The job is the stator iron of a four-pole, 50 Hz crane motor giving 2.7 N m. The frame is aluminium with a 132 mm bore and may reach 85 °C, and the core must neither slip nor turn in it. A 4 mm pin comes radially through the frame's wall, 37 mm from the core's front end, and enters the core by 3 mm. The rotor is 79.3 mm across with a 55 mm stack, and wants about 0.35 mm of air.

The winding is single layer with two slots per pole and phase. Each slot takes 140 turns of 0.6 mm enamelled wire plus its paper, dropped in by hand a few wires at a time. We build 3,000 motors a year.

Four poles, three phases and two slots each make 24 slots. The core is stamped from 0.5 mm electrical steel and stacked to 55 mm, with an 80 mm bore.

The outside is 132.1 mm, so the heated frame shrinks on with 0.1 mm of grip. At 85 °C the aluminium gives back about 0.08 of that, so the pin takes over the torque. Its hole is 5 mm deep and stops about 5 mm short of the slot below.

Each slot has about 90 mm² of area. The copper is 140 x 0.283 = 40 mm², a fill of 44 %, which leaves room for paper and for winding by hand. The slots widen outward, so the teeth stay about 5.7 mm wide. Behind them the ring is 10.6 mm deep, as it carries half of a pole's flux each way. The slot mouths are 2.4 mm, wide enough for a few wires at once.

The part in build123d (millimetres):

```python
"""Stator core."""

import math
from build123d import *

JOINT_X = 53
GASKET_GAP = 0.5
REAR_X = JOINT_X + GASKET_GAP
PAD_H = 22.5
FRAME_X = REAR_X + PAD_H
BOX_MID = 57
STACK_X = 100
STACK_L = 55
STATOR_D = 132
BORE_D = 80
SHRINK = 0.1
STATOR_PIN_AT = 4
STATOR_PIN_D = 4
STATOR_PIN_HOLE = 5
SLOTS, SLOT_MOUTH, SLOT_IN, SLOT_OUT = 24, 2.4, (43.6, 2.8), (51.5, 3.9)  # each slot spans two circles: place, radius


def tan(degrees):
    return math.tan(math.radians(degrees))


def polar(r, degrees):
    return r * math.cos(math.radians(degrees)), r * math.sin(math.radians(degrees))


def belt(discs):
    """The outline of a belt round discs (x, y, r), given anticlockwise."""
    pairs = list(zip(discs, discs[1:] + discs[:1]))
    ways = [math.degrees(math.atan2(b[1] - a[1], b[0] - a[0]) - math.acos((a[2] - b[2]) / math.dist(a[:2], b[:2]))) for a, b in pairs]
    with BuildSketch() as outline:
        with BuildLine():
            for k, (a, b) in enumerate(pairs):
                CenterArc(a[:2], a[2], ways[k - 1], (ways[k] - ways[k - 1]) % 360)
                Line(*[Vector(d[:2]) + polar(d[2], ways[k]) for d in (a, b)])
        make_face()
    return outline.sketch


def turned(*corners):
    """A solid of revolution about z through corners (diameter, z), or (diameter, z, corner radius)."""
    with BuildPart() as body:
        with BuildSketch(Plane.XZ) as section:
            with BuildLine():
                Polyline(*[(c[0] / 2, c[1]) for c in corners], close=True)
            make_face()
            for d, z, r in (c for c in corners if len(c) == 3):
                fillet(section.vertices().sort_by_distance((d / 2, z))[0], r)
        revolve(axis=Axis.Z)
    return body.part


def blind_hole(d, depth, drill=None, drill_depth=None):
    """A hole from z = 0 downward that ends in a drill's point; a tapped one is drilled narrower and deeper."""
    step = [(drill, -depth), (drill, -drill_depth)] if drill else []
    return turned((0, 0), (d, 0), (d, -depth), *step, (0, -(drill_depth or depth) - (drill or d) / 2 * tan(20)))


def slot_outline(inner, outer):
    return belt([(place, 0, r) for place, r in (inner, outer)])


STATOR_PIN_Z = FRAME_X + BOX_MID + STATOR_PIN_AT - STACK_X


def stator_stack(stock=0.0):
    with BuildPart() as core:
        with BuildSketch():
            Circle((STATOR_D + SHRINK) / 2 + stock)
            Circle(BORE_D / 2, mode=Mode.SUBTRACT)
            with PolarLocations(0, SLOTS):
                add(slot_outline(SLOT_IN, SLOT_OUT), mode=Mode.SUBTRACT)
                Rectangle(SLOT_IN[0], SLOT_MOUTH, align=(Align.MIN, Align.CENTER), mode=Mode.SUBTRACT)
        extrude(amount=STACK_L)
    return core.part


with BuildPart() as core:
    add(stator_stack())
    with Locations(Plane((-(STATOR_D + SHRINK) / 2, 0, STATOR_PIN_Z), z_dir=(-1, 0, 0))):
        add(blind_hole(STATOR_PIN_D, STATOR_PIN_HOLE), mode=Mode.SUBTRACT)

result = core.part
```
